- Upper jaw that clamps the four arms of a racing quadcopter, and floor of its electronics bay.
- Datum: craft's centre, x to the tail, y to the side.
- Knurled M3 nuts, with a 4.2 mm shank 1.5 mm long, press in at (±25.9, ±29.2) for the arms and at (±15.25, ±15.25) for the boards.
- M3 screws for posts pass at (±26, ±16) and (73.3, ±10.3).
- A video transmitter is centred at (51, 0), on M2 screws 30.5 mm square; a smaller type uses 20 mm square. Small boards at the centre also use 20 mm square, M2.
- Both electronics positions need air from below.
- Load: each arm lifts 17 N at 113 mm from the centre; its root ends 5 mm from the centre.
- 6,000 a year, without carbon laminate.

An arm that lifts at its tip pries against this plate's edge, so I give the plate four ears that follow the arms out to 43.8 mm. The edge then takes 17 × (113 - 5) / (43.8 - 5) = 47 N. A shorter ear would raise that force. The ear also leaves 2.7 mm beyond the nut's shank.

I use phenolic laminate 2.5 mm thick, routed from sheet. That is 1 mm more than the shanks are long, so the nuts do not reach the arms. All holes go straight through. The arms lie flat against the plate, and their slots under its M2 holes at (±10, ±10) are 3.4 mm wide, too narrow for a 3.8 mm screw head or a 4 mm nut. So these four holes have a 90° countersink from below, 4.4 mm wide and so 1.1 mm deep, in which a 3.8 mm countersunk head lies 0.3 mm clear of the arms. For small boards at the centre, countersunk M2 screws go in from below, each held by a nut on top, before the plate is laid on the arms.

Behind the ears the plate runs back as a tongue to x = 77, under the transmitter and the rear posts. It is 36 mm wide at the transmitter's screws, which leaves 1.65 mm outside their holes, and narrows to 32 mm between them to save weight. Two 12 mm vents, at the centre and at x = 51, let air reach the electronics.

CAD program (CadQuery, mm):

```python
"""Middle plate."""

import math
import cadquery as cq

MOTOR_X, MOTOR_Y = 75, 84.5
ARM_ANGLE = math.degrees(math.atan2(MOTOR_Y, MOTOR_X))
CORNERS = [(-1, -1), (-1, 1), (1, -1), (1, 1)]  # front left, front right, rear left, rear right
PLATE_T = 2.5
POST_X, POST_Y = 26, 16
TAIL_X, TAIL_Y = 73.3, 10.3
STACK, SMALL_STACK = 30.5, 20  # the standard board patterns, M3 and M2
EAR_R = 39  # outer arm screw, from the middle
VTX_X = 51
M3_CLEAR, M2_CLEAR = 3.2, 2.2
M2_SINK_D = 4.4  # 90° countersink for an M2 screw
PRESS_NUT_HOLE = 4.2


def on_arm(along, across=0.0):
    """Plan position of a point on the rear right arm; across is positive toward the craft's side."""
    c, s = math.cos(math.radians(ARM_ANGLE)), math.sin(math.radians(ARM_ANGLE))
    return along * c - across * s, along * s + across * c


def four(x, y, about=0):
    return [(about + a * x, b * y) for a, b in CORNERS]


def pair(x, y):
    return [(x, -y), (x, y)]


def both_sides(half):
    """Corners (x, y, radius) of one side, followed by their mirror image about the x axis."""
    return half + [(x, -y, r) for x, y, r in reversed(half) if y]


def turned_end(corners):
    return [(-x, y, r) for x, y, r in reversed(corners) if x]


EAR, SHORT_EAR = ([(*on_arm(end, 5.8), 5), (*on_arm(end, -7), 5)] for end in (45.5, 43.8))
WAIST = [(0, 14, 14)]
MIDDLE_PLATE = both_sides([(-22.5, 7, 6), (-31.5, 13, 4), *turned_end(SHORT_EAR), *WAIST, *SHORT_EAR, (31, 18, 1.5), (40, 18, 10), (45, 16, 10), (56, 16, 10),
                           (63, 18, 5), (69.3, 18, 2.5), (71, 14.5, 2), (77, 13.5, 3.2), (77, 6.5, 3), (72, 4, 3)])
VENT_D = 12  # under the stack and the transmitter


def outline(corners):
    """The closed wire of straight lines from corner to corner, each corner rounded by its third number."""
    points = [cq.Vector(x, y, 0) for x, y, _ in corners]
    ends = []
    for k, (p, (_, _, radius)) in enumerate(zip(points, corners)):
        back, on = (points[k - 1] - p).normalized(), (points[(k + 1) % len(points)] - p).normalized()
        half = math.acos(back.dot(on)) / 2
        reach = radius / math.tan(half)
        ends.append((p + back * reach, p + (back + on).normalized() * (radius / math.sin(half) - radius), p + on * reach))
    wire = cq.Workplane("XY").moveTo(ends[-1][2].x, ends[-1][2].y)
    for k, (start, middle, end) in enumerate(ends):
        assert (start - ends[k - 1][2]).dot(points[k] - points[k - 1]) > 0, f"no room for the radius at {corners[k]}"
        wire = wire.lineTo(start.x, start.y).threePointArc((middle.x, middle.y), (end.x, end.y))
    return wire.close()


PRESS_NUTS = [*four(*on_arm(EAR_R)), *four(STACK / 2, STACK / 2)]
MIDDLE_HOLES = {M2_CLEAR: [*four(SMALL_STACK / 2, SMALL_STACK / 2, VTX_X), *four(STACK / 2, STACK / 2, VTX_X)],
                M3_CLEAR: [*four(POST_X, POST_Y), *pair(TAIL_X, TAIL_Y)], PRESS_NUT_HOLE: PRESS_NUTS, VENT_D: [(0, 0), (VTX_X, 0)]}

plate = outline(MIDDLE_PLATE).extrude(PLATE_T)
for diameter, centres in MIDDLE_HOLES.items():
    plate = plate.faces(">Z").workplane(origin=(0, 0, 0)).pushPoints(centres).hole(diameter)

# sunk from below, where the arms leave no room for a head
plate = (
    plate.faces("<Z").workplane(origin=(0, 0, 0))
    .pushPoints(four(SMALL_STACK / 2, SMALL_STACK / 2))
    .cskHole(M2_CLEAR, M2_SINK_D, 90)
)

result = plate
```
